An electric dryer sits in the rear wall of a sealed cabinet. This part closes it on the cabinet side and lets cabinet air in and out. Datum: the centre of its rear, sealing face; x across, y up, depth into the cabinet.

- Fits a window 182 x 137 mm, corner radius 4, in a 3 mm panel, flush with it.
- Drying chamber: 93 mm wide, centred at x 31. A shelf passes at 29 mm depth.
- Two shutters turn on 3 mm pins, 85 long, centred at x 31, y ±59.5, 2 mm behind the datum face in open forks. This part keeps them there. Their wings, 70 mm wide, sweep to 23 mm depth.
- Each shutter closes an air opening within 58 x 10 mm, centred 9 mm deep, in the chamber's top and bottom walls.
- Screws of 2.9 mm at (±85, ±45) and, for a control box, (-47.5, ±42); a 6 mm cable grommet at (-47.5, 15).
- A heater at up to 120 °C stands about 33 mm behind the chamber's front wall. Flame-retardant material.
- 2,000 a year.

The part has to be a flat lid and a deep air box at once, with ports in two side walls. Injection moulding does that in one shot, with slides for the ports. PC-ABS V0 meets the flame requirement; the wall's temperature during heating is still to be measured.

A 181 x 136 mm plate, 3 mm thick, fills the window with 0.5 mm of play a side. From it a hood with 2.5 mm walls reaches 27 mm into the cabinet, 2 mm short of the shelf. Inside it is 24.5 mm deep, so the wings pass with 1.5 mm to spare.

Top and bottom walls each have six ports of 8 x 10 mm. The 2 mm bars between them support the wall and keep fingers out.

Four ribs rise from the hood's floor to 0.35 mm past the sealing face. They stop 0.15 mm from the shutter pins, which can turn but not leave their forks. Screw holes are 3.8 mm.

The part in build123d (millimetres):

```python
"""Dryer front. Closes the casing over the gasket; its hood reaches into the cabinet, and its ribs keep the pivots in their forks.
z points to the rear, out of the cabinet, so depth into the cabinet is -z"""

from build123d import *

CLEAR = 3.8
SKIN = 2.5
DRAFT = 0.6
PLAY = 0.15
DRYER_H = 135
DRYER_W, DRYER_IN, DRYER_DRAFT = 160, 27, 1
FLANGE_T = 3
WINDOW = (182, 137)
WINDOW_R = 4
JOINT = 2
CHAMBER_X, CHAMBER_W, POCKET_X = 31, 93, -47.5
GASKET_ROOM_H = DRYER_H - 2 * SKIN
SHELL_SCREWS = [(x, y) for x in (-85, 85) for y in (-45, 45)]
PORTS, PORT, PORT_Z = range(-25, 26, 10), (8, 10), 11
PIVOT_D = 3
CHEEK = (2.8, 27)
PIN_STOP_X = 40.5
GROMMET_Y = 15
CONTROL_SCREWS = (-42, 42)


def tub(w, h, rim, floor, r):
    """A drafted block from its rim to its floor, rounded everywhere but at the rim."""
    with BuildPart() as part:
        with BuildSketch(Plane((0, 0, rim), (1, 0, 0), (0, 0, floor - rim))):
            Rectangle(w, h)
        extrude(amount=abs(floor - rim), taper=DRYER_DRAFT)
        fillet([e for e in part.edges() if abs(e.center().Z - rim) > 0.1], r)
    return part.part


def grilles(z):
    with Locations(*[(CHAMBER_X + x, y * DRYER_H / 2, z) for x in PORTS for y in (-1, 1)]):
        Box(PORT[0], 3 * SKIN, PORT[1], mode=Mode.SUBTRACT)


def cheeks(shell, x, floor, tip):
    """Four ribs beside the shutters, from a shell's floor to a tip beyond its rim"""
    with BuildPart() as room:
        add(shell)
        Box(DRYER_W, GASKET_ROOM_H - 1, 2 * abs(tip))
    with BuildPart() as part:
        with BuildSketch(Plane((CHAMBER_X, 0, floor), (1, 0, 0), (0, 0, tip))), GridLocations(2 * x, DRYER_H, 2, 2):
            Rectangle(*CHEEK)
        extrude(amount=abs(tip - floor), taper=DRAFT)
        add(room.part, mode=Mode.INTERSECT)
    return part.part


hood = Pos(CHAMBER_X, 0) * tub(CHAMBER_W + 2 * SKIN, DRYER_H, 0, -DRYER_IN, 4)
with BuildPart() as part:
    with BuildSketch(Plane.YX):
        RectangleRounded(WINDOW[1] - 1, WINDOW[0] - 1, WINDOW_R)
    extrude(amount=FLANGE_T, taper=DRYER_DRAFT)
    add(hood)
    with Locations((CHAMBER_X, 0)):
        add(tub(CHAMBER_W, DRYER_H - 2 * SKIN, 0, SKIN - DRYER_IN, 4 - SKIN), mode=Mode.SUBTRACT)
    add(cheeks(hood, PIN_STOP_X, 1 - DRYER_IN, JOINT - PIVOT_D / 2 - PLAY))
    grilles(JOINT - PORT_Z)
    with Locations(*SHELL_SCREWS, *[(POCKET_X, y) for y in CONTROL_SCREWS]):
        Hole(CLEAR / 2)
    with Locations((POCKET_X, GROMMET_Y)):
        Hole(3)

result = part.part
```
